This is the lower front member of a welded machine frame. We need 150 a year. Measure x from the table's left edge, heights from the floor.

- Two levelling feet stand under it at x = 62 and 1,508. Their M12 studs screw through 12.7 mm steel plates, which are welded under this member, and rise to 55 mm.
- Posts 40 mm square stand on it at x = 42, 450, 1,125 and 1,528. Their feet are at height 110.
- Cross members 80 mm square meet its back at x = 62, 470, 1,105 and 1,508, between heights 30 and 110.
- A sheet cheek lies on its front face from x = 1,552 to 1,843.
- A cover needs M6 threads in the front face at x = 459.5 and 1,115.5, height 70. A door pivot needs one in the top at x = 1,484, 12 mm behind the front face.
- The left panel's inside is at x = 22.

Near x = 450 and 1,125 it carries about 1,000 N each. Coolant may drip on it.

Posts, cross members, feet and a cheek all meet this rail on different sides, so it wants four flat faces. I take 80 × 80 × 4 mm square tube in S235, sawn to 1,816 mm and drilled in a jig.

Between the feet the two loads give 1,000 N × 0.39 m = 390 N m. The section has 28 cm³, so the stress is 14 MPa and the sag about 0.4 mm. The size comes from the 80 mm cross members, not from strength.

The tube starts at x = 24, 2 mm clear of the left panel, and runs on to 1,840 to back the cheek. A 4 mm wall is too thin for a cut M6 thread, so the three threads are blind rivet nuts in 9 mm holes. Two 14 mm holes in the bottom wall clear the foot studs by 1 mm all round. It is powder coated with the frame.

CAD program (build123d, mm):

```python
"""Front rail. x runs from the table's left edge; y = 0 and z = 0 lie on the tube's axis, 40 mm behind its front face and 70 mm above the floor."""

import math
from types import SimpleNamespace as Sizes
from build123d import *

RIVET_NUT = {4: (6, 8.5), 5: (7, 10), 6: (9, 11), 8: (11, 13)}  # hole, and length as set
SHEET = 1.9


def polar(r, angle, about=(0, 0)):
    return about[0] + r * math.cos(math.radians(angle)), about[1] + r * math.sin(math.radians(angle))


def corners(u0, u1, v0, v1, r):
    return [(u0 + r, v0 + r, r), (u1 - r, v0 + r, r), (u1 - r, v1 - r, r), (u0 + r, v1 - r, r)]


TABLE_W = 1550
RAIL = (80, 80, 4)
FRONT = 22
LEFT = 22
RIGHT = TABLE_W - SHEET
RAIL_END = 1840
CROSS_X = (LEFT + 40, 470, 1105, RIGHT - 40)
POST_X = (LEFT + 20, 450, 1125, RIGHT - 20)
BAY_SCREWS_X = 9.5
DOOR_PIVOT = (1484, 34)
WAYS = {"x": Vector(1, 0, 0), "y": Vector(0, 1, 0), "z": Vector(0, 0, 1)}
CUT = Mode.SUBTRACT
HOLES = []  # the rail's hole table


def plane(axis, at):
    return Plane(WAYS[axis] * at, WAYS["y" if axis == "x" else "x"], WAYS[axis] * (-1 if axis == "y" else 1))


def belt(circles, wall=0):
    """The outline that a belt takes round circles (u, v, r), anticlockwise; r < 0 is a hollow. With wall, that far inside."""
    circles = [(u, v, r - wall) for u, v, r in circles]
    pairs = list(zip(circles, circles[1:] + circles[:1]))
    normals = [math.degrees(math.atan2(b[1] - a[1], b[0] - a[0]) - math.acos((a[2] - b[2]) / math.dist(a[:2], b[:2]))) for a, b in pairs]
    edges = []
    for k, (a, b) in enumerate(pairs):
        first, last = normals[k - 1], normals[k]
        wrap = (last - first) % 360 if a[2] > 0 else -((first - last) % 360)
        edges.append(Edge.make_three_point_arc(*(polar(a[2], first + wrap * f, a) for f in (0, 0.5, 1))))
        edges.append(Edge.make_line(polar(a[2], last, a), polar(b[2], last, b)))
    return Face(Wire(edges))


def discs(places, d):
    return [Pos(*place) * Face(Wire.make_circle(d / 2)) for place in places]


def prism(axis, sketch, start, stop, mode=Mode.ADD):
    """Extrudes one outline or several from start to stop."""
    faces = [plane(axis, start) * face for face in (sketch if isinstance(sketch, list) else [sketch])]
    extrude(faces, abs(stop - start), dir=WAYS[axis] * math.copysign(1, stop - start), mode=mode)


def list_holes(kind, axis, places, d, start, stop, through=False):
    along = WAYS[axis] * math.copysign(1, stop - start)
    HOLES.extend(Sizes(kind=kind, d=d, at=plane(axis, start).from_local_coords(at), along=along, depth=abs(stop - start), through=through) for at in places)


def drill(axis, places, d, start, stop, kind="drill", through=False):
    prism(axis, discs(places, d), start, stop, CUT)
    list_holes(kind, axis, places, d, start, stop, through)


def tube(axis, size, start, stop):
    width, height, wall = size
    outline = corners(-width / 2, width / 2, -height / 2, height / 2, 1.5 * wall)
    prism(axis, belt(outline), start, stop)
    prism(axis, belt(outline, wall), start, stop, CUT)


def nut_holes(axis, places, m, face, size):
    """For rivet nuts, through one wall of a tube that lies about the origin."""
    drill(axis, places, RIVET_NUT[m][0], face, face - math.copysign(size[2], face), through=True)


def bay_screws():
    return POST_X[1] + BAY_SCREWS_X, POST_X[2] - BAY_SCREWS_X


threads = [("y", [(x, 0) for x in bay_screws()], -1), ("z", [(DOOR_PIVOT[0], DOOR_PIVOT[1] - FRONT - RAIL[0] / 2)], 1)]

half = RAIL[0] / 2
with BuildPart() as part:
    tube("x", RAIL, LEFT + 2, RAIL_END)
    drill("z", [(x, 0) for x in CROSS_X[::3]], 14, -half, RAIL[2] - half)
    for axis, places, face in threads:
        nut_holes(axis, places, 6, face * half, RAIL)

result = part.part
```
